- Carries a free-running front wheel of a rover and turns about 30° each way on a kingpin.
- Datum: where the upright kingpin axis crosses the wheel axis; x outward.
- Fork: a gap from 29 below to 29.5 above the datum. It also holds a 5 mm steering arm on top of this part, two 1 mm bush flanges and 0.5 play.
- Bushes for the 12 mm pin: 14 mm outside, pressed in from both ends.
- Steering arm: two M5 screws from above, at x 21, 7 either side of the middle.
- Wheel hub: two 6202 bearings (15 × 35 × 11), 12 apart, centred at x 57, with a 12 mm spacer between their inner rings. Their outer rings turn. A washer and an M12 lock nut hold them.
- Loads at the tyre: 180 N up, 250 N rearward, and 25 N sideways at the ground, 96 below.
- Salt spray. 10 a year; one shape for both sides.

Stub axle and kingpin housing in one piece leave no joint to work loose. I start from C45 flat bar, turn the stub, mill the thrust faces and the bore, then grind the bearing seat.

The fork's gap of 58.5, less arm, flanges and play, leaves a block 51 high. It is 30 wide, with 7 to 8 mm of wall round the 14 mm bore. It reaches out to x 29, which gives the arm's screws 8 mm of edge.

The stub has a 20 mm collar up to x 40 as the bearings' shoulder. The seat is 14.99, a sliding fit, since the inner rings stand still. It ends at 73.5, half a millimetre short of the outer bearing's face, so the nut clamps the inner rings. At the root, 17 mm from the wheel's middle, the three loads together give about 21 MPa.

The arm's holes lie symmetrically, so one knuckle serves both sides. Powder coat covers all but the fits. The bare bearing seat would rust to the inner rings in salt spray, so it is coated with waterproof grease before the bearings go on.

The model, in CadQuery:

```python
"""Knuckle."""

import cadquery as cq

TYRE_D = 192
AXLE_Z = TYRE_D / 2
TRACK = 544
BEARING_BORE = 15
BEARING_W = 11
SPACER_D, SPACER_L = 20, 12
BEARING_SPAN = 2 * BEARING_W + SPACER_L
AXLE_THREAD, AXLE_RELIEF_D, AXLE_RELIEF_W, AXLE_END = 12, 9.4, 3, 34
KINGPIN_X = 215
LEAD_IN = 0.5
BUSH_D = 14
KNUCKLE_Z, KNUCKLE_X, KNUCKLE_W = (68, 119), (-14, 29), 30
ARM_SCREWS = [(21, 7), (21, -7)]
PITCH = {3: 0.5, 4: 0.7, 5: 0.8, 6: 1, 8: 1.25, 10: 1.5, 12: 1.75}


def tap(body, places, d, thread, depth):
    """Blind tapped holes: the thread, and the tap drill's hole beyond it."""
    return (
        body.pushPoints(places).hole(d, thread)
        .pushPoints(places).hole(round(d - PITCH[d], 1), depth)
    )


WHEEL_X = TRACK / 2


def axle_end(seat_d, seat_end, end):
    """The M12 thread, its relief and the start of the bearing seat."""
    r, seat = AXLE_THREAD / 2, seat_d / 2
    return [(r - 1.3, end), (r, end - 1.3), (r, seat_end + AXLE_RELIEF_W), (AXLE_RELIEF_D / 2, seat_end + AXLE_RELIEF_W), (AXLE_RELIEF_D / 2, seat_end), (seat - 0.7, seat_end), (seat, seat_end - 0.7)]


SCRUB = WHEEL_X - KINGPIN_X
STUB_SEAT_D = BEARING_BORE - 0.01  # g6, free of powder coat: coat it with waterproof grease before the bearings go on
KNUCKLE_LINE = axle_end(STUB_SEAT_D, SCRUB + BEARING_SPAN / 2 - 0.5, SCRUB + AXLE_END) + [
    (STUB_SEAT_D / 2, SCRUB - BEARING_SPAN / 2), (SPACER_D / 2, SCRUB - BEARING_SPAN / 2), (SPACER_D / 2, KNUCKLE_X[1] + 3), (SPACER_D / 2 + 3, KNUCKLE_X[1])]
KNUCKLE_FLATS = (AXLE_Z - KNUCKLE_Z[1], AXLE_Z - KNUCKLE_Z[0])
ARM_THREAD = 11


def make_knuckle():
    """The stub axle lies along z, the kingpin along x, with the top toward -x."""
    stub = (
        cq.Workplane("XZ")
        .polyline([(0, KNUCKLE_LINE[0][1]), *KNUCKLE_LINE, (0, KNUCKLE_X[1])])
        .close()
        .revolve(360, (0, 0, 0), (0, 1, 0))
    )
    knuckle = (
        cq.Workplane("XY", origin=(KNUCKLE_FLATS[0], 0, KNUCKLE_X[0]))
        .box(KNUCKLE_FLATS[1] - KNUCKLE_FLATS[0], KNUCKLE_W, KNUCKLE_X[1] - KNUCKLE_X[0], centered=(False, True, False))
        .union(stub)
        .copyWorkplane(cq.Workplane("ZY", origin=(KNUCKLE_FLATS[0], 0, 0)))
        .hole(BUSH_D)
        .faces("<X or >X").edges("%CIRCLE").chamfer(LEAD_IN)
    )
    return tap(knuckle, ARM_SCREWS, 5, ARM_THREAD, ARM_THREAD + 4)


result = make_knuckle()
```
